The stator of a small outer-rotor motor is built up from identical sheets to a height of 9.45 mm. Design the sheet.

It sits on a boss of 23.95 mm and is kept from turning by a 2 mm pin centred at radius 11.8 mm. Round it run 28 magnets whose inner faces lie on 43.6 mm, with 0.3 mm of air gap wanted.

The winding has 24 coils, one to a tooth, each of 19 turns of 0.45 mm wire laid in from outside, over 0.15 mm of insulation. Mean flux density in the gap is about 0.7 T.

Peak torque is 0.7 N m, and the rotor reaches about 2,100 rpm on 24 V. The winding may reach 100 °C. The motor is built 10,000 times a year.

At 2,100 rpm and 14 pole pairs the field alternates at 490 Hz, so eddy currents call for thin, insulated sheet. I choose M270-35A, 0.35 mm thick and phosphated; 27 sheets make the 9.45 mm. That is 270,000 sheets a year, which suits a progressive die.

The outside is 43 mm, for the 0.3 mm gap. One magnet pitch there is 4.8 mm. At 0.7 T its flux gives 4.8 × 0.7 / 2 = 1.7 T in a tooth 2 mm wide, near saturation, so the teeth get no narrower. The yoke inside the slots is also 2 mm, but 1.4 mm at the pin's notch.

Slots run from radius 14 to 20.7 mm. Their mouths are 1.6 mm wide, enough for the 0.45 mm wire, while the tooth tips still spread over most of the gap. Slot corners have 0.3 mm radii. A round-ended notch in the 24 mm bore takes the pin.

The part in build123d (millimetres):

```python
"""Lamination."""

from math import cos, radians, sin
from build123d import *

GLUE_GAP = 0.05
KEY_D = 2
STATOR_OD, STATOR_ID, SLOTS = 43, 24, 24
SHEET_T = 0.35
SLOT_IN, SLOT_OUT, TOOTH_W, SLOT_MOUTH, SLOT_FILLET = 14, 20.7, 2, 1.6, 0.3
STATOR_KEY_R, STATOR_KEY_ANGLE = 11.8, 90
OUTWARD = (Align.MIN, Align.CENTER)


def polar(radius, angle):
    return radius * cos(radians(angle)), radius * sin(radians(angle))


def radial_slots(diameter, angles, width, way=1, length=10):
    """Round-ended slots that run outward (way 1) or inward (way -1) from a circle."""
    with BuildSketch() as sketch:
        for angle in angles:
            with Locations(polar((diameter + way * length) / 2, angle)):
                SlotCenterToCenter(length, width, rotation=angle)
    return sketch.sketch


def round_corners(radius):
    """Gives every corner of the sketch a cutter's radius."""
    offset(amount=-radius)
    offset(amount=radius)


def slot_outline():
    """One stator slot with its mouth, along +x."""
    with BuildSketch() as web:
        Circle(SLOT_OUT)
        Circle(SLOT_IN, mode=Mode.SUBTRACT)
        with PolarLocations(0, SLOTS, 180 / SLOTS):
            Rectangle(STATOR_OD, TOOTH_W, align=OUTWARD, mode=Mode.SUBTRACT)
    with BuildSketch() as sketch:
        add(web.faces().sort_by(Axis.X)[0], rotation=180)
        round_corners(SLOT_FILLET)
        with Locations((STATOR_OD / 2, 0)):
            Rectangle(TOOTH_W, SLOT_MOUTH)
    return sketch.sketch


def stator_bore_outline():
    with BuildSketch() as sketch:
        Circle(STATOR_ID / 2)
        add(radial_slots(2 * STATOR_KEY_R, [STATOR_KEY_ANGLE], KEY_D + GLUE_GAP, -1))
    return sketch.sketch


def lamination_outline():
    with BuildSketch() as sketch:
        Circle(STATOR_OD / 2)
        add(stator_bore_outline(), mode=Mode.SUBTRACT)
        slot = slot_outline()
        with PolarLocations(0, SLOTS, 180 / SLOTS):
            add(slot, mode=Mode.SUBTRACT)
    return sketch.sketch


with BuildPart() as part:
    extrude(lamination_outline(), SHEET_T)

result = part.part
```
